In an orbital motor a star rolls round on a 2.3 mm radius while the output shaft turns on a fixed axis. This piece carries the torque from one to the other.

Distances from the floor of the output shaft's cavity:
- output shaft's spline, 5.2 to 15.7;
- plates with a 16 mm centre hole, 41.6 to 51.6, through which the piece is dropped in;
- star's spline, 51.6 to 66.6;
- a loose hard spacer, whose face at 64.4 limits the length. Leave 0.2 mm of float at each end.

Both sockets are straight, with eight teeth, module 1.75, 25° pressure angle, 12.9 mm inside and 16 mm outside. Their tooth spaces are 3.34 mm wide on the 14 mm pitch circle.

It carries 57 N m at up to 500 rpm, with four orbits a turn, in hydraulic oil. We need 5,000 a year.

The piece must lean and turn at once, so it is a 64 mm dumb-bell with a crowned spline at each end. The splines stand 49 mm apart, which gives a lean of asin(2.3/49) = 2.7°.

Each flank is crowned in four facets, at 1.3° and 3.8° to the axis. The lean falls between them, so the teeth rock in the straight sockets without bearing on their ends. The teeth are 15.4 mm over the tips and pass the 16 mm holes.

It is turned from 20MnCr5, hobbed and carburised: hard flanks, tough core. The 10.8 mm waist lies just under the 10.85 mm tooth roots, so the hob runs out freely. At 57 N m it carries 16 × 57,000 / (π × 10.8³) = 230 MPa in shear. A 4 mm radius blends it into the heads, where a sharp corner would start a crack.

Shallow domes on both ends let it tilt against floor and spacer.

The model, in CadQuery:

```python
"""Cardan shaft."""

from math import acos, cos, degrees, hypot, pi, radians, sin, tan
import cadquery as cq

TEETH, MODULE, PRESSURE_ANGLE, SHIFT = 8, 1.75, 25, 0.35
CARDAN_L, WAIST_D, SPLINE_D, SPLINE_L = 64, 10.8, 15.4, 9
FOOT_L, NOSE_L, DOME_H = 4.4, 1.6, 1  # plain ends, below and above the splines
NECK_L, NECK_FILLET, TOOTH_EDGE = 2.5, 4, 0.7  # the teeth run out on a cone that blends into the waist
CROWN_R, CROWN_FACET, HOB_L = 45, 2, 16  # each flank's crown is four facets that meet without a step
CROWN_SLOPES = [k * CROWN_FACET / 2 / CROWN_R for k in (1, 3)]  # 1.3 and 3.8 degrees; the shaft leans 2.7
THINNING = CROWN_FACET * (CROWN_SLOPES[1] - CROWN_SLOPES[0])  # what the inner facets take off a flank
SOCKET_MAJOR_D = 16
CARDAN_SPAN = CARDAN_L - FOOT_L - NOSE_L - SPLINE_L


def polar(r, angle):
    return (r * cos(radians(angle)), r * sin(radians(angle)))


def spline_flanks(root_d, tip_d, extra, points=3):
    """Points on each involute flank, anticlockwise; extra thickens the teeth on each side."""
    pressure, pitch_r = radians(PRESSURE_ANGLE), TEETH * MODULE / 2
    at_base = (MODULE * (pi / 4 + SHIFT * tan(pressure)) - THINNING + extra) / pitch_r + tan(pressure) - pressure
    radii = [(root_d + (tip_d - root_d) * k / (points - 1)) / 2 for k in range(points)]
    rolls = [acos(min(1, pitch_r * cos(pressure) / r)) for r in radii]
    flank = [(r, degrees(at_base - tan(roll) + roll)) for r, roll in zip(radii, rolls)]
    return [[polar(r, k * 360 / TEETH + side * a) for r, a in flank[::-side]] for k in range(TEETH) for side in (-1, 1)]


def spline_section(root_d, tip_d, extra, z):
    flanks = spline_flanks(root_d, tip_d, extra)
    section = cq.Workplane("XY", origin=(0, 0, z)).moveTo(*flanks[0][0])
    for flank, following in zip(flanks, flanks[1:] + flanks[:1]):
        section = section.threePointArc(*flank[1:]).radiusArc(following[0], -hypot(*flank[-1]))
    return section.close().val()


def cardan_blank():
    """The turned outline; the origin is the middle of the lower spline."""
    half, r, tip = SPLINE_L / 2, WAIST_D / 2, SPLINE_D / 2
    low, high = -half - FOOT_L, CARDAN_SPAN + half + NOSE_L
    head = [(r, -half), (tip - TOOTH_EDGE, -half), (tip, TOOTH_EDGE - half), (tip, half - TOOTH_EDGE), (r, half - TOOTH_EDGE + NECK_L)]
    dome_r = (r * r + DOME_H * DOME_H) / (2 * DOME_H)
    necks = cq.selectors.BoxSelector((-1, -1, half + 1), (1, 1, CARDAN_SPAN - half - 1))
    return (
        cq.Workplane("XZ")
        .moveTo(0, low)
        .radiusArc((r, low + DOME_H), -dome_r)
        .polyline([*head, *[(x, CARDAN_SPAN - z) for x, z in head[::-1]], (r, high - DOME_H)], includeCurrent=True)
        .radiusArc((0, high), -dome_r)
        .close()
        .revolve(360, (0, 0, 0), (0, 1, 0))
        .edges(necks)
        .fillet(NECK_FILLET)
    )


root_d, end = MODULE * (TEETH - 2.5 + 2 * SHIFT), HOB_L / 2
knee = CROWN_FACET * CROWN_SLOPES[0]
relief = {0: 0, CROWN_FACET: knee, end: knee + (end - CROWN_FACET) * CROWN_SLOPES[1]}

# crowned teeth rock in the straight sockets
sections = [spline_section(root_d, SOCKET_MAJOR_D, -relief[abs(z)], z) for z in (-end, -CROWN_FACET, 0, CROWN_FACET, end)]
teeth = cq.Workplane(obj=cq.Solid.makeLoft(sections, True))
gaps = cq.Workplane("XY").circle(SOCKET_MAJOR_D).extrude(HOB_L / 2, both=True).cut(teeth)

result = cardan_blank().cut(gaps).cut(gaps.translate((0, 0, CARDAN_SPAN)))
```
